A delivery robot's 190 g lidar must stand rigidly 50 mm above a steel bridge, and two 5 g infrared sensors sit low at its sides; one piece should carry all three, 1,000 a year, indoors and behind a shell. Taking the lidar's axis and the bridge's top as datum, the lidar has screw holes at ±33 mm across and ±18 mm along, each low sensor has holes at 133 mm out, 9 mm ahead and at 159 mm out, 17 mm behind, and the bridge is flat to 120 mm each side, from 22 mm ahead to 32 mm behind. A 20 mm tube on each side, spanning 82 to 138 mm out, has its axis 27 mm behind and 26 mm up and moves 5 mm up and down, while the shell keeps everything within 225 mm of a point 150 mm behind the lidar. Two 4 mm arms are welded to each tube, at 86 to 90 and 130 to 134 mm out; they reach 15 mm ahead of its axis and, 26 mm behind the lidar, swing down to 4.7 mm above the bridge.

Three light sensors at two heights suit one strip of bent sheet. I choose 3 mm DC01, laser-cut, bent to a hat section and zinc plated. That thickness also takes tapped M3 threads, so the sensors need no nuts.

The hat's top is the lidar's seat, 50 mm above the bridge. Its legs stand 92 mm out, and the wings run on outward to carry the low sensors. The wings lie on the bridge and are held by four screws through 4.5 mm holes at ±113 mm.

The strip is 52 mm wide, so its rear edge would meet the moving tubes. A notch 28 mm wide and 13 mm deep at each leg leaves 4 mm in front of the tube at rest. The inner arms pass 2 mm inside the legs, and the outer arms stay 1.7 mm above the wings. The wing ends are trimmed to a 220 mm radius, which clears the shell.

The part in OpenSCAD (millimetres):

```openscad
// Lidar bracket.
//
// The lidar's axis is x = y = 0 and ahead is -y. Heights are above the floor: the bridge's top is z = 95.
// The low sensors are first laid out about the robot's axis, 150 mm behind the lidar's.

$fn = 96;

RED_BEARINGS = [-45, 45];
CLEAR_4 = 4.5;  // clearance hole
SIDES = [1, -1];

// The points and their mirror images across the robot.
function paired(points) = [for (s = SIDES, p = points) [s * p.x, p.y]];

CASTOR_H = 90;
BRIDGE_T = 5;
WING_Z = CASTOR_H + BRIDGE_T;
SHEET = 3;
LIDAR_Y = -150;
LIDAR_Z = 145;
LIDAR_SCREWS = paired([[33, -18], [33, 18]]);
LIDAR_FEET = paired([[113, -12], [113, 16]]);
LIDAR_LEG = 92;
LIDAR_WING = 168;
WING_R = 220;
LIDAR_HALF = 26;          // half the bracket's width
TUBE_NOTCH = [28, 26];    // the notch in each leg for a cross tube
TUBE_NOTCH_R = 4;
LOW_SENSOR_R = 206;
LOW_SENSOR_EARS = 18.5;
FAR = 1400;  // past everything

// Rounds outer corners to one radius and inner corners to another.
module rounded(outer, inner) {
    offset(r = outer) offset(delta = -outer)
        offset(r = -inner) offset(delta = inner)
            children();
}

// Everything below the bent sheet, in section.
module below() {
    polygon([
        [-FAR, 0], [-FAR, WING_Z],
        [-LIDAR_LEG, WING_Z], [-LIDAR_LEG, LIDAR_Z - SHEET],
        [LIDAR_LEG, LIDAR_Z - SHEET], [LIDAR_LEG, WING_Z],
        [FAR, WING_Z], [FAR, 0]
    ]);
}

// The section of bent sheet, with inside radii of one thickness.
module folded(t) {
    intersection() {
        difference() {
            rounded(2 * t, t) offset(delta = t) below();
            rounded(t, 2 * t) below();
        }
        translate([-LIDAR_WING, CASTOR_H])
            square([2 * LIDAR_WING, LIDAR_Z]);
    }
}

module holes(d, centres) {
    for (c = centres) translate(c) circle(d = d);
}

// The screws of the low sensors, in plan.
module low_sensor_screws(d) {
    translate([0, -LIDAR_Y])
        for (a = RED_BEARINGS, s = [-1, 1])
            rotate(a) translate([s * LOW_SENSOR_EARS, -LOW_SENSOR_R]) circle(d = d);
}

module tube_notch() {
    offset(r = TUBE_NOTCH_R)
        square(TUBE_NOTCH - 2 * [TUBE_NOTCH_R, TUBE_NOTCH_R], center = true);
}

module bracket() {  // its wings carry the low sensors
    difference() {
        intersection() {
            rotate([90, 0, 0])
                linear_extrude(height = 2 * LIDAR_HALF, center = true)
                    folded(SHEET);
            translate([0, -LIDAR_Y, 0])
                cylinder(h = FAR, r = WING_R, center = true, $fn = 720);
        }
        linear_extrude(height = FAR) {
            holes(CLEAR_4, LIDAR_FEET);
            holes(3, LIDAR_SCREWS);
            low_sensor_screws(3);
            for (p = paired([[LIDAR_LEG, LIDAR_HALF]]))
                translate(p) tube_notch();
        }
    }
}

bracket();
```
